- Upper housing of a hinged sandwich toaster, with the hand grip; 100,000 a year.
- Sizes from the centre of the rim plane, lid shut: y rearward, heights upward.
- It holds a 200 °C plate, 225 x 238, by two mounts, 7.6 wide (screws ±78, 109; seats 20.5 high) and two mica washers, bore 3.2 (±76.5, −124.5; face 13.5 high).
- Four gussets on top of the plate, at its hinge, 2.7 thick, reach 16.5 high from y 102 to 123. They stand at x 38.2, 43.6, −27.6 and −34.6, with x to the right seen from the front.
- Heat shield: screws (±75, ±35), 27.5 high.
- Handle cover: back face 4.5 high; screws (±40, −170.5), (±89.5, −132), seats 5.5 high; a rib on it, 3 wide and 2.8 deep, at y −171.5.
- Latch, 32 wide: 3.6 mm stubs out to x ±19.5, axis y −177, 6.5 high, swing 12°. Its spring, 4.5 across, pushes rearward with 22 N, ending at y −170, 10.5 high.
- Two snap-in lamps, hole 8, body 20 long, visible from above, wires behind them.
- The base's hinge cheeks reach x ±49.6.
- Steam, fat, hands.

Flame-retardant PBT-GF30 suits a housing with live lamps over a hot plate. It is injection moulded with a 2.2 mm wall; posts and ribs have 0.6° of draft.

The lamps set the height. The plain skin lies about 41 mm up, so a 20 mm lamp there would reach down to 21, through the shield at 27.5. A pod raises the lamp seat to 53 and leaves 5.5 mm under the lamps for their wires. Only the pod is that tall.

The latch's stubs drop into open slots, 3.9 wide, in two bearing ribs, and the cover then traps them. The same ribs are slotted for the cover's rib. Its rear face lies against their flanks, so the latch's push cannot slide the cover back and let the hook drift. A cradle takes the spring's far end.

The notch for the latch is 33 mm wide and open toward the front, so a tongue of the mould core forms it without a slide. Its edge also ends the latch's swing.

CAD program (CadQuery, mm):

```python
"""Lid shell, drawn open side up, with z = 0 where the plates' rims meet.

Against the brief it is turned over about y: heights are negative z, and x changes sign.
"""

import cadquery as cq
from math import cos, radians, sin, sqrt, tan

HEIGHT = 56
PLATE_WALL = 2.5
LAND = -5
FLOOR = -10
UNDER, BACK = LAND - PLATE_WALL, FLOOR - PLATE_WALL
REAR_TABS = [(s * 78, 124) for s in (-1, 1)]
TONGUES = [(s * 76.5, -124.5) for s in (-1, 1)]
MICA_BORE, MICA_D, MICA_T = 3.2, 7, 6  # a washer on a spigot of the shell carries each tongue
MOUNT_L = 15
MOUNT_W = 7.6
MOUNT_Z = -20.5
MOUNT_SCREWS = [(x, y - MOUNT_L) for x, y in REAR_TABS]
BARREL_L = 36
KNUCKLE_END = 45
END_PLAY = 0.8
EYE_WALL = 2.8
GUSSET_T = 2.7
GUSSET_Z = -16.5
EYE_WALLS = [-KNUCKLE_END + EYE_WALL / 2, -BARREL_L - END_PLAY - EYE_WALL / 2, BARREL_L - 3 * EYE_WALL, BARREL_L - EYE_WALL / 2]
WALL, DRAFT, RIB, RIB_DRAFT = 2.2, 1, 1.3, 0.6
HALF_W, NOSE, ARCH_R, ARCH_CORNER, REAR_CORNER = 116, -186, 165, 60, 32
BASE_REAR, LID_REAR, LIP_INSET, LIP_BACK = 137, 151, 0.4, 2.2
HANDLE_TOP, RIM, LIP_Z, STEP_Y = -1.5, -8.5, -12, -119.5
SIDE_SLOPE, LEAN, BELLY, BELLY_Y, BELLY_R, EDGE_R = 21, 6.5, -42, 10, 700, 12
GRIP_HALF, GRIP_REAR, GRIP_END, GRIP_FRONT, GRIP_R, GRIP_NOTCH = 67, -132, -146, -167, 6, 114
GRIP_SPLAY, GRIP_DRAFT, GRIP_EDGE, SCOOP_Z, SCOOP_SLOPE = 8, 1.5, 3, -13, 39
POST_D = 5.8
PILOT = 2.4
PAD_H = 2
SOLE = -HEIGHT + PAD_H / 2
LID_CHEEK_X = 52
GUARD_Y, GUARD_Z = 117, BACK - 1.5  # finger guard behind the plate
LAMP_Y = -30
LAMP_PITCH = 24
LAMP_HOLE = 8
LAMP_SEAT = -53
POD_W, POD_L, POD_R, POD_SLOPE = 56, 30, 14, 55  # a pod on the lid gives the lamps room behind the shield
LAMPS = [(s * LAMP_PITCH / 2, LAMP_Y) for s in (-1, 1)]
COVER_T = 3
COVER_GAP = 0.25
COVER_BACK, GROWTH = HANDLE_TOP - COVER_T, 1  # the cover stands back by what the hot plate grows in length
GRIP_SCREWS, CORNER_SCREWS = [(s * 40, -170.5) for s in (-1, 1)], [(s * 89.5, -132) for s in (-1, 1)]
COVER_SCREWS, COVER_BOSS = GRIP_SCREWS + CORNER_SCREWS, COVER_BACK - 1  # its bosses stand on the shell's posts
BEAM_Y, BEAM_W, BEAM_H, BEAM_DRAFT = -171.5, 3, 2.8, 3  # a rib on the back carries the latch's pull to the screws
HANDLE_RIBS = [(55, -168, RIB, 30, COVER_BACK), (93, CORNER_SCREWS[0][1], 50, RIB, LIP_Z)]  # x, y, width, length, top
LATCH_W = 32
LATCH_SWING = 12
RECESS_W = 35
LATCH_TOP = (-180.2, -15.4)
PIVOT_Y, PIVOT_Z, STUB_D, STUB_L, EAR_T = -177, COVER_BACK - 2, 3.6, 3.5, 2.4
SPRING_D = 4.5
SPRING_Y = -180
SPRING_Z = -10.5
SPRING_L = 10
NOTCH_Y = (
    PIVOT_Y
    + (LATCH_TOP[0] - PIVOT_Y) * cos(radians(LATCH_SWING))
    - (LATCH_TOP[1] - PIVOT_Z) * sin(radians(LATCH_SWING))
)
SHIELD_Z = -27.5
SHIELD_SCREWS = [(s * 75, t * 35) for s in (-1, 1) for t in (-1, 1)]


def level(z):
    return cq.Workplane("XY", origin=(0, 0, z))


def loft(*sections):
    """A ruled solid through sketches, each given with its height."""
    placed = [sketch.moved(cq.Location((0, 0, z))) for z, sketch in sections]
    return cq.Workplane("XY").placeSketch(*placed).loft(ruled=True)


def rounded(x, y, w, l, r):
    """A rectangle w x l with round corners."""
    return cq.Sketch().rect(w, l).vertices().fillet(r).reset().moved(cq.Location((x, y, 0)))


def block(x, y, w, l, z0, z1, draft=DRAFT):
    """A block w x l at z0 that narrows toward z1 by its draft, or widens if that is negative."""
    grow = -abs(z1 - z0) * tan(radians(draft))
    return (
        cq.Workplane("XY", origin=(x, y, z0))
        .rect(w, l)
        .workplane(offset=z1 - z0)
        .rect(w + 2 * grow, l + 2 * grow)
        .loft(ruled=True)
    )


def cones(spots, d, z0, z1, draft=DRAFT):
    """Round bosses or core pins, d across at z0, that widen toward z1."""
    h = abs(z1 - z0)
    pin = cq.Solid.makeCone(d / 2, d / 2 + h * tan(radians(draft)), h, cq.Vector(0, 0, 0), cq.Vector(0, 0, z1 - z0))
    return level(z0).pushPoints(spots).eachpoint(lambda at: pin.moved(at), True)


def plan(rear, inset=0, nose=NOSE):
    """A shell seen from above: an arch, straight sides and round rear corners."""
    half, r = HALF_W - inset, ARCH_R - inset
    spring = nose + ARCH_R - sqrt(r**2 - half**2)
    return (
        cq.Sketch()
        .arc((-half, spring), (0, nose + inset), (half, spring))
        .segment((half, rear - inset))
        .segment((-half, rear - inset))
        .close()
        .assemble()
        .vertices("<Y")
        .fillet(ARCH_CORNER - inset)
        .reset()
        .vertices(">Y")
        .fillet(REAR_CORNER - inset)
        .reset()
    )


def grip(grow=0, rear=GRIP_REAR):
    """The finger opening of a handle."""
    half = GRIP_HALF - (rear - GRIP_END) * tan(radians(GRIP_SPLAY))
    opening = (
        cq.Sketch()
        .arc((-GRIP_HALF, GRIP_END), (0, GRIP_FRONT), (GRIP_HALF, GRIP_END))
        .segment((half, rear))
        .segment((-half, rear))
        .close()
        .assemble()
        .vertices()
        .fillet(GRIP_R)
        .reset()
    )
    if grow:
        opening = cq.Sketch().face(opening.wires().val().offset2D(grow)[0])
    return opening


def cover_space(grow=0):
    """The cover lies flush between the handle's wall and the lip of its finger opening."""
    inset = WALL + COVER_T * tan(radians(SIDE_SLOPE)) + 2 * COVER_GAP
    height = COVER_T + 1
    space = level(COVER_BACK).placeSketch(plan(BASE_REAR, inset - grow, NOSE - 0.3)).extrude(height)
    for outline in (
        cq.Sketch().rect(300, 300).moved(cq.Location((0, STEP_Y - GROWTH + grow + 150, 0))),
        grip(1 + COVER_GAP - grow),
        rounded(0, GRIP_REAR, GRIP_NOTCH - 2 * grow, 2 * (WALL + 0.6 - grow), 1),
        rounded(0, PIVOT_Y - grow - 10, RECESS_W - 2 * grow, 20, 1.5 - grow),
    ):
        space = space.cut(level(COVER_BACK).placeSketch(outline).extrude(height))
    return space


def hull(inset):
    """The outside of the lid as a solid, or what lies inset under its skin."""
    deep = BELLY - 3
    slope, side = tan(radians(SIDE_SLOPE)), inset / cos(radians(SIDE_SLOPE))
    bottom = plan(LID_REAR, side + (HANDLE_TOP - deep) * slope).moved(cq.Location((0, -LEAN, 0)))
    body = loft((HANDLE_TOP, plan(LID_REAR, side)), (deep, bottom))
    body = body.intersect(
        cq.Workplane("YZ", origin=(-HALF_W - 1, BELLY_Y, BELLY + BELLY_R))
        .circle(BELLY_R - inset)
        .extrude(2 * (HALF_W + 1))
    )
    body = body.faces("<Z").edges().fillet(EDGE_R - inset)
    if not inset:
        body = body.union(lip(LID_REAR))

    # the finger opening, whose rear wall slopes away into a scoop
    knee = SCOOP_Z + inset / 2
    sections = [
        (z, grip(inset + (HANDLE_TOP - z) * tan(radians(draft)), GRIP_REAR + back))
        for z, draft, back in (
            (HANDLE_TOP, GRIP_DRAFT, 0),
            (knee, GRIP_DRAFT, 0),
            (deep, 2 * GRIP_DRAFT, (knee - deep) / tan(radians(SCOOP_SLOPE))),
        )
    ]
    body = body.cut(loft(*sections))
    largest = sorted(body.faces().vals(), key=lambda f: f.Area())[-2:]
    belly = min(largest, key=lambda f: f.Center().z)
    body = body.newObject(belly.innerWires()[0].Edges()).fillet(GRIP_EDGE - inset)

    # the pod
    grow = -inset * tan(radians(45 - POD_SLOPE / 2))
    seat, root = LAMP_SEAT + inset, SHIELD_Z - 5
    flare = grow + (root - seat) * tan(radians(POD_SLOPE))
    pod = loft(*[(z, rounded(0, LAMP_Y, POD_W + 2 * g, POD_L + 2 * g, POD_R + g)) for z, g in ((seat, grow), (root, flare))])
    return body.union(pod).faces("<Z").edges().fillet(EDGE_R - inset)


def lip(rear):
    """The band round the rim, which runs out in the handle."""
    top = HANDLE_TOP - 0.5
    back = rear - LIP_BACK + LIP_INSET
    narrow = (top - LIP_Z) * tan(radians(DRAFT))
    band = loft((top, plan(back, LIP_INSET, NOSE + 7)), (LIP_Z, plan(back, LIP_INSET + narrow, NOSE + 7)))
    return band.faces("<Z").edges().fillet(1.5)


def above_rim():
    """What lies above the rim behind the handle, where the plate shows."""
    return (
        cq.Workplane("YZ", origin=(-200, 0, 0))
        .polyline([(STEP_Y + 0.3, RIM), (250, RIM), (250, 0), (STEP_Y, 0)])
        .close()
        .extrude(400)
    )


def shell(inside):
    """A hollow shell with screw posts, ribs and finger guard."""
    posts = [(MOUNT_SCREWS, MOUNT_Z), (COVER_SCREWS, COVER_BOSS), (SHIELD_SCREWS, SHIELD_Z)]
    fittings = cq.Workplane("XY")
    for spots, top in posts:
        fittings = fittings.union(cones(spots, POST_D, top, SOLE, RIB_DRAFT))
    for s in (-1, 1):
        for x, y, w, l, top in HANDLE_RIBS:
            fittings = fittings.union(block(s * x, y, w, l, top, BELLY, -RIB_DRAFT))
    # a spigot on crossed ribs for each mica washer
    fittings = fittings.union(cones(TONGUES, MICA_BORE - 0.4, UNDER - MICA_T / 2, BELLY, RIB_DRAFT))
    for x, y in TONGUES:
        for w, l in ((MICA_D + 1, RIB), (RIB, MICA_D + 1)):
            fittings = fittings.union(block(x, y, w, l, UNDER - MICA_T, BELLY, -RIB_DRAFT))
    fittings = fittings.union(block(0, GUARD_Y, 2 * HALF_W, RIB, GUARD_Z, BELLY, -RIB_DRAFT))
    for x0, x1 in (EYE_WALLS[:2], EYE_WALLS[2:]):  # notches for the gussets
        fittings = fittings.cut(block((x0 + x1) / 2, GUARD_Y, x1 - x0 + GUSSET_T + 3, 4, GUSSET_Z - 1.5, RIM, -3))
    for x, _ in REAR_TABS:  # notches that carry and key the plate mounts
        fittings = fittings.cut(block(x, GUARD_Y, MOUNT_W + 0.4, 4, MOUNT_Z, RIM, -DRAFT))
    for part in inside:
        fittings = fittings.union(part)
    for spots, top in posts:
        fittings = fittings.cut(cones(spots, PILOT, top, SOLE, -RIB_DRAFT))
    fittings = fittings.intersect(hull(WALL / 2))

    return hull(0).cut(hull(WALL)).cut(above_rim()).cut(cover_space(COVER_GAP)).union(fittings)


def latch_notch():
    return block(0, NOTCH_Y - 10, LATCH_W + 1, 20, LATCH_TOP[1] - 2, 0, -DRAFT)


under_beam = COVER_BACK - BEAM_H - 0.5
cradle = block(0, SPRING_Y + SPRING_L - 0.5, 2 * SPRING_D, 3, under_beam, BELLY, -DRAFT)
cheeks = [block(s * LID_CHEEK_X, (GUARD_Y + LID_REAR) / 2, 1.8, LID_REAR - GUARD_Y, RIM, BELLY, -RIB_DRAFT) for s in (-1, 1)]
# the cover is the latch's stop: its rib is keyed in the bearings, and lies against their rear flanks
way = block(0, BEAM_Y - COVER_GAP / 2, 2 * LATCH_W, BEAM_W + COVER_GAP, COVER_BACK, under_beam, BEAM_DRAFT)
bearings = [block(s * (LATCH_W + STUB_L + 1) / 2, PIVOT_Y, EAR_T, 22, COVER_BACK, BELLY, -RIB_DRAFT).cut(way) for s in (-1, 1)]

# seats for the latch's stubs and its spring
stub_reach = LATCH_W / 2 + STUB_L + 1
stub_seat = (
    cq.Workplane("YZ", origin=(-stub_reach, PIVOT_Y, PIVOT_Z + 2))
    .slot2D(4 + STUB_D + 0.3, STUB_D + 0.3, 90)
    .extrude(2 * stub_reach)
)
spring_seat = (
    cq.Workplane("XZ", origin=(0, SPRING_Y + SPRING_L, SPRING_Z + 2))
    .slot2D(4 + SPRING_D + 0.4, SPRING_D + 0.4, 90)
    .extrude(5)
)
lamp_holes = level(LAMP_SEAT).pushPoints(LAMPS).circle(LAMP_HOLE / 2).extrude(WALL + 1)

result = (
    shell([cradle, *cheeks, *bearings])
    .cut(latch_notch())
    .cut(stub_seat)
    .cut(spring_seat)
    .cut(lamp_holes)
)
```
